Two carriages on a pipe scanner's arm are driven by one lead screw. The same block serves both: it ties the nut to the carriage, and holds the drag chain on one and a position sensor on the other.

Origin on the carriage's top face, under the screw; X along the screw, Y back, Z up.
- Carriage: M4 threads at X 0, Y 20 and -21.
- Screw axis at Z 12. Flanged nut: 18 mm barrel, 22 mm long; flange 38 x 22 mm with two M4 screws at Y ±14, on the +X side.
- Chain end: on a rear face at Y 25, M3 screws at X ±7, Z 12.
- Read head: on the same face, M3 screws at X -21, Z 7 and 17.
- One nut may take the screw's whole peak thrust, 260 N.
- 120 a year, outdoors.

The screw runs only 12 mm above the carriage, so the block is low: 23 mm along the screw, 52 across and 26 high. The 23 mm cover the nut's barrel, and 3 mm of metal remain below the bore.

The thrust acts 12 mm above the joint and tries to tip the block over its edge, 11.5 mm from the screws: 260 x 12 / 11.5 = 270 N. Two M4 screws share that easily. They go in from above, with their heads sunk 6 mm.

Chain end and read head need one common rear face, but the head's screws lie outside the block. A wing 5 mm thick carries the face out to X -42. Both sets of holes are in every block, so there is one part to make and stock, not a left and a right.

It is milled from 6061 and anodised. The nut's bore and the face that its flange bears on are cut in one setting, so the flange sits square to the screw. The flange's threads are cut from the same side.

The part in CadQuery (millimetres):

```python
"""Nut block. The brief's origin lies at (0, -85, 39) here; the axes point the same way."""

import math
import cadquery as cq

PITCH = {3: 0.5, 4: 0.7, 5: 0.8, 6: 1, 8: 1.25, 10: 1.5}
CLEAR = {3: 3.4, 4: 4.5, 5: 5.5, 6: 6.6, 8: 9}
CAP_BORE = {3: 6, 4: 7.5, 5: 9, 8: 14}
LEAD_IN = 0.5
SCREW_Y = -85
SCREW_Z = 51
PLATE_REAR = -60
PLATE_TOP = 39
BLOCK_W, BLOCK_FRONT, BLOCK_TOP, BLOCK_SCREWS, BLOCK_SEAT = 23, -112, 65, (-65, -106), 59
WING_X, WING_T, WING_TOP, WING_SCREW_X = -42, 5, 62, -21
NUT_D = 18
NUT_SCREWS = (-14, 14)
CHAIN_Z = 51
CHAIN_SCREWS = (-5, 5)
TOW_SCREWS = (-7, 7)


def point_of(d):
    return d / 2 * math.tan(math.radians(20))


def tapped(d, depth):
    """The solid of a tapped hole that runs down from the origin, with its core drilled deeper."""
    core, drilled = d - PITCH[d], depth + 3 * PITCH[d]
    return (
        cq.Workplane("XZ")
        .polyline([
            (0, 0),
            (d / 2, 0),
            (d / 2, -depth),
            (core / 2, -depth),
            (core / 2, -drilled),
            (0, -drilled - point_of(core)),
        ])
        .close()
        .revolve(360, (0, 0), (0, 1))
        .val()
    )


def make_nut_block():
    block = (
        cq.Workplane("XY", origin=(0, BLOCK_FRONT, PLATE_TOP))
        .box(BLOCK_W, PLATE_REAR - BLOCK_FRONT, BLOCK_TOP - PLATE_TOP, centered=(True, False, False))
        .faces(">Z").edges(">Y").fillet(1)
        .faces(">Z").edges("<Y").fillet(10)
    )
    wing = (
        cq.Workplane("XY", origin=(WING_X, PLATE_REAR - WING_T, PLATE_TOP))
        .box(-WING_X, WING_T, WING_TOP - PLATE_TOP, centered=False)
    )
    side = cq.Workplane("YZ", origin=(BLOCK_W / 2, SCREW_Y, SCREW_Z))
    top = cq.Workplane("XY", origin=(0, 0, BLOCK_TOP))
    rear = cq.Workplane("ZX", origin=(0, PLATE_REAR, CHAIN_Z))
    return (
        block.union(wing)
        .copyWorkplane(side)
        .pushPoints([(0, 0)])
        .cskHole(NUT_D, NUT_D + 2 * LEAD_IN, 90, depth=BLOCK_W)
        .copyWorkplane(side)
        .pushPoints([(y, 0) for y in NUT_SCREWS])
        .eachpoint(tapped(4, 8.5), useLocalCoordinates=True, combine="cut")
        .copyWorkplane(top)
        .pushPoints([(0, y) for y in BLOCK_SCREWS])
        .cboreHole(CLEAR[4], CAP_BORE[4], BLOCK_TOP - BLOCK_SEAT, depth=BLOCK_TOP - PLATE_TOP)
        .copyWorkplane(rear)
        .pushPoints([(z, WING_SCREW_X) for z in CHAIN_SCREWS])
        .hole(3, depth=WING_T)
        .copyWorkplane(rear)
        .pushPoints([(0, x) for x in TOW_SCREWS])
        .eachpoint(tapped(3, 5.5), useLocalCoordinates=True, combine="cut")
    )


result = make_nut_block()
```
